We need a cross member for the welded steel frame under a vibration-isolated table. It spans the 840 mm between two side rails of 40 x 40 x 3 mm steel tube and lies level with them, top and bottom.

Measured from its left end, it carries two isolators at 80 and 760 mm, on its centreline. Each has a flat round base 72 mm across, an M10 stud reaching 22 mm down, and up to 40 kg on it. The base is hollowed 1 mm deep over 18 mm round the stud.

A second, identical member ties the rails further forward and carries nothing. Both ends are closed off by the rails. Indoor use, 120 a year.

The rails fix the height at 40 mm, and the isolator's base fixes the width. A rectangular tube of 80 x 40 x 3 with 4 mm corners leaves exactly 72 mm of flat.

Each isolator puts 392 N at 80 mm from an end, so the bending moment is 31 N m. At the hole the section modulus is about 8,000 mm³, which gives 4 MPa. A narrower tube would be strong enough but would not seat the base.

The beam is S235 tube, sawn to 840 mm and welded to the rails. A 3 mm wall holds only two turns of M10, so I drill two 13 mm holes through one wall for rivet nuts, whose heads fit the hollow in the base. In the forward beam the same holes face down and vent the closed tube during welding, so one piece does both jobs.

CAD program (CadQuery, mm):

```python
"""Frame beam, drawn standing on its left end: z runs along it, and y points up once it lies in the frame with its holes on top."""

import cadquery as cq

TABLE = 762
TUBE = 40
TUBE_WALL = 3
BEAM_W = 80
STUD_D = 10
ISOLATOR_SPAN = 680
REST_W = 108
REST_GAP = 5
REST_X = TABLE / 2 + REST_GAP + REST_W / 2


def span(size, middle=0):
    return middle - size / 2, middle + size / 2


def tube(width, length):
    bore = (
        cq.Workplane("XY")
        .rect(width - 2 * TUBE_WALL, TUBE - 2 * TUBE_WALL)
        .extrude(length)
        .edges("|Z")
        .fillet(4 - TUBE_WALL)
    )
    return cq.Workplane("XY").rect(width, TUBE).extrude(length).edges("|Z").fillet(4).cut(bore)


BEAM_LENGTH = 2 * REST_X - TUBE
ISOLATOR_HOLES = [(0, z) for z in span(ISOLATOR_SPAN, BEAM_LENGTH / 2)]

holes = (
    cq.Workplane("XZ", origin=(0, TUBE / 2, 0))
    .pushPoints(ISOLATOR_HOLES)
    .circle((STUD_D + 3) / 2)  # for M10 rivet nuts
    .extrude(TUBE_WALL)
)

result = tube(BEAM_W, BEAM_LENGTH).cut(holes)
```
